Two teal running lights show guests which way a delivery robot faces. Each needs a lens, so 4,000 a year. The lights sit left and right in the robot's front cover, a plastic wall 3 mm thick that curves in plan to an outer radius of 883 mm and leans back by 1 degree. Behind the wall is an LED strip of 0.3 W. In front of it the wall has a window 62 × 5 mm with round ends, and round that window the wall may be recessed by up to 1 mm. The lens must hide the single LEDs, keep mop water out of the window and survive knocks from chair legs.

Chair legs rule out brittle acrylic, so the lens is polycarbonate. It is milky to blur the LEDs, and teal like their light. Moulding gives it the wall's curve and lean directly. As the front is one arc, the same lens fits left and right.

It measures 70 × 10 mm with round ends. That laps the 62 × 5 window by 4 mm at each end and 2.5 mm above and below, enough land for a bond all round that keeps water out.

The lens is 2 mm thick. One millimetre lies in the recess, which locates it and leaves 2 mm of wall behind; the other stands proud.

The part in CadQuery (millimetres):

```python
"""Front lens."""

import math
import cadquery as cq

DRAFT = math.tan(math.radians(1))
FAR = 400  # cutters reach past every cover
BASE_PLAN = (245, 263, 156, 178, 70)
BAND_Z = 81
LID_Z = 200
BAND_INSET = 4
RECESS, INLAY = 1, 2  # depth of the seats for trims and lenses, and their thickness
LIGHT_Z = 158
LIGHT_SIZE = (70, 10)


def bow(reach, corner, span, radius):
    """Radius of a bowed side."""
    rise = reach - corner - radius
    return (rise**2 + span**2) / (2 * rise) + radius


def band_inset(z):
    return BAND_INSET + (z - BAND_Z) * DRAFT


_, half_y, x, y, radius = BASE_PLAN
front = bow(half_y, y, x, radius)
low, high = BAND_Z - 10, LID_Z + 10

# The layer of the base's bowed, drafted front wall that the lens fills
layer = (
    cq.Workplane("XZ", origin=(0, front - half_y, 0))
    .polyline([
        (front - band_inset(z) - depth, z)
        for z, depth in ((low, RECESS), (low, RECESS - INLAY), (high, RECESS - INLAY), (high, RECESS))
    ])
    .close()
    .revolve(360, (0, 0, 0), (0, 1, 0))
)

result = (
    cq.Workplane("XZ", origin=(0, -200, LIGHT_Z))
    .slot2D(*LIGHT_SIZE)
    .extrude(FAR - 200)
    .intersect(layer)
)
```
